Design a clip that holds a steel column tube, 6.35 mm in diameter, beside a laboratory valve. Two clips share each column.

Datum is the flat top of a 4.8 mm round post, tapped M2 in its centre. An M2 socket screw, head 3.8 mm across and 2 mm high, fastens the clip. It is put in from the column's side, after the clip is in place. There is room for 10 mm to each side of the post's axis and 20 mm above the datum.

The user pushes the column straight toward the post, with no more than 12.5 N per clip, and pulls it out the same way. The column stands nearly upright and weighs up to 80 g, so each clip must keep about 0.4 N from sliding along the tube. Solvent vapour and ethanol wipes are normal. We need 4,000 a year.

Snapping in and out again and again calls for a spring. This one is a single strip of hard 301, 0.25 mm thick and 8.5 mm wide, cut and formed on a multi-slide. The tight bends have an inner radius of 1 mm, four thicknesses, so the hard strip does not crack.

Two leaves form cups of 3.2 mm radius. Their lips flare at 45° to lead the tube in. The throat is 4.04 mm, so each leaf spreads (6.35 - 4.04) / 2 = 1.15 mm. I estimate 3.4 N per leaf, and 3.4 x 11.5 / 0.0885 = 440 MPa at the root, well within hard strip.

The free cups are 5.7 mm apart, so they still squeeze the seated tube, with an estimated 1.6 N per leaf. At friction 0.2 that holds 0.64 N along the tube.

The 4.04 mm between the leaves also lets the 3.8 mm screw head pass.

The model, in build123d:

```python
"""Small clip."""

from build123d import *

SMALL_CLIP = dict(t=0.25, width=8.5, base=3.8, leg=4.6, lean=32, cup=3.2, lip=1.9, corner=1.2)
CLIP_FLARE, CLIP_HOLE = 45, 2.2


def leaf_bends(clip):
    """A leaf from the middle of the base to its lip: the flat before each bend, its angle, its inner radius."""
    t, lean = clip["t"], clip["lean"]
    return [(clip["base"], 90 + lean, 4 * t), (clip["leg"], -2 * lean, 4 * t),
            (1.2 * t, 2 * lean, clip["cup"]), (1.2 * t, -lean - CLIP_FLARE, 4 * t)]


clip = SMALL_CLIP

t = clip["t"]
with BuildPart() as spring:
    with BuildSketch(Plane.XZ):
        with BuildLine():
            end, heading = Vector(0, t / 2), Vector(1, 0)
            for flat, angle, r in leaf_bends(clip):
                start = end + heading * flat
                centre = start + heading.rotate(Axis.Z, 90 if angle > 0 else -90) * (r + t / 2)
                Line(end, start)
                end = centre + (start - centre).rotate(Axis.Z, angle)
                TangentArc(start, end, tangent=heading)
                heading = heading.rotate(Axis.Z, angle)
            Line(end, end + heading * clip["lip"])
        trace(line_width=t)
    extrude(amount=clip["width"] / 2, both=True)
    chamfer(spring.edges().filter_by(lambda e: abs(e.length - t) < 0.001).group_by(Axis.Z)[-1], clip["corner"])
    mirror(about=Plane.YZ)
    Hole(CLIP_HOLE / 2, t)

result = spring.part
```
